- Carries one slot sensor beside a linear module. It is slid along the base until the sensor trips in the right place, then locked.
- 900 a year, three to a module; indoors, with grease and knocks.
- Datum: the centreline of a T-slot in the base's vertical side face. It takes M3 slot nuts.
- Sensor: 12 long, 13.4 wide, 15 high, slot upward. Its foot lies 6.5 below the slot's centreline, its middle 10.5 out from the face. Two M3 screws, 7 apart, sit 3 off its middle.
- A 2 mm flag runs through the sensor's 5 mm slot.
- Lead: 2 mm, leaving the sensor's end and going down. Its plug measures 5 x 4.55 and must pass through. The lead must not pull on the plug.
- A hexagon key reaches the fixing screws from outside.

I fold a tray from 1.5 mm 304 stainless, laser-cut. It needs no coating that sliding could scrape off, and the two upturned sides stiffen the floor.

The tray is 51 x 21 mm, which centres the sensor 10.5 mm from the base. The back is 13 mm high, with two M3 clearance holes 32 mm apart, so the bracket cannot swing on one screw. The outer lip is 9.5 mm high and would block the key, so it is notched 6 mm wide opposite each screw.

Two 4.25 mm holes take self-clinching nuts, of the hardened grade for stainless sheet; ordinary ones are too soft to bite into 304. The sensor then comes off from above, with no loose nut to hold. The nuts want a hole of 4.22 to 4.30 mm, and these holes end only 1.9 mm from where the bends start, so folding would pull them out of round. They are laser-cut as 3.8 mm pilots and drilled to 4.25 mm after folding.

The lead drops through a 7.4 x 5.6 mm slot, large enough for the plug. Just beyond it, two 3.4 mm holes take a cable tie that grips the lead, so a tug stops there. The same pair is repeated at the other end.

CAD program (CadQuery, mm):

```python
"""Sensor bracket. A tray, with its origin under the middle of its floor. The lip is notched for the hexagon key."""

import cadquery as cq

CLEAR = {3: 3.4, 4: 4.5}
SLOT_Z = 20.5  # 5 mm T-slot for M3 profile nuts
CLINCH_DRILL = 4.25
SHEET_T, SHEET_BEND_R, SHEET_CORNER_R = 1.5, 1.5, 1
BRACKET_L = 51
BRACKET_W = 21
BRACKET_Z, BRACKET_BACK_H, BRACKET_LIP_H = 12.5, 13, 9.5
BRACKET_SCREW_XS, KEY_NOTCH_W = (-16, 16), 6
SENSOR_HOLE_X = -3
SENSOR_HOLE_YS = (-3.5, 3.5)
LEAD_WAY_X = 17
LEAD_WAY_L = 7.4
LEAD_WAY_W = 5.6
TIE_X = 22.5
BRACKET_SPARE_HOLES = [(x, y) for x in (-TIE_X, TIE_X) for y in SENSOR_HOLE_YS]


def folded_u(length, width, depth, t, r):
    """A sheet folded to a U along X, open toward +z, with its back's outer face on z = 0."""
    inside = (
        cq.Workplane("XY", origin=(0, 0, t))
        .box(length, width - 2 * t, depth, centered=(True, True, False))
        .edges("|X and <Z")
        .fillet(r)
    )
    return (
        cq.Workplane("XY")
        .box(length, width, depth, centered=(True, True, False))
        .edges("|X and <Z")
        .fillet(r + t)
        .cut(inside)
    )


half = BRACKET_W / 2
above_lip = cq.Workplane("XY", origin=(0, -half / 2, BRACKET_LIP_H)).box(
    BRACKET_L, half, BRACKET_BACK_H, centered=(True, True, False)
)
floor = cq.Workplane("XY", origin=(0, 0, SHEET_T))

bracket = (
    folded_u(BRACKET_L, BRACKET_W, BRACKET_BACK_H, SHEET_T, SHEET_BEND_R)
    .cut(above_lip)
    .edges("|Y")
    .filter(lambda e: e.Center().z > BRACKET_LIP_H - 1)
    .fillet(SHEET_CORNER_R)
)
bracket = (
    bracket.copyWorkplane(cq.Workplane("XY"))
    .pushPoints([(x, -half) for x in BRACKET_SCREW_XS])
    .slot2D(2 * (SHEET_T + SHEET_BEND_R) + KEY_NOTCH_W, KEY_NOTCH_W, 90)
    .cutBlind(BRACKET_LIP_H)
    .copyWorkplane(cq.Workplane("XY"))
    .center(LEAD_WAY_X, 0)
    .slot2D(LEAD_WAY_L, LEAD_WAY_W)
    .cutBlind(BRACKET_LIP_H)
)
bracket = (
    bracket.copyWorkplane(cq.Workplane("ZX", origin=(0, half, 0)))
    .pushPoints([(SLOT_Z - BRACKET_Z, x) for x in BRACKET_SCREW_XS])
    .hole(CLEAR[3], SHEET_T)
    .copyWorkplane(floor)
    .pushPoints(BRACKET_SPARE_HOLES)
    .hole(CLEAR[3], SHEET_T)
    .copyWorkplane(floor)
    .pushPoints([(SENSOR_HOLE_X, y) for y in SENSOR_HOLE_YS])
    .hole(CLINCH_DRILL, SHEET_T)
)

result = bracket
```
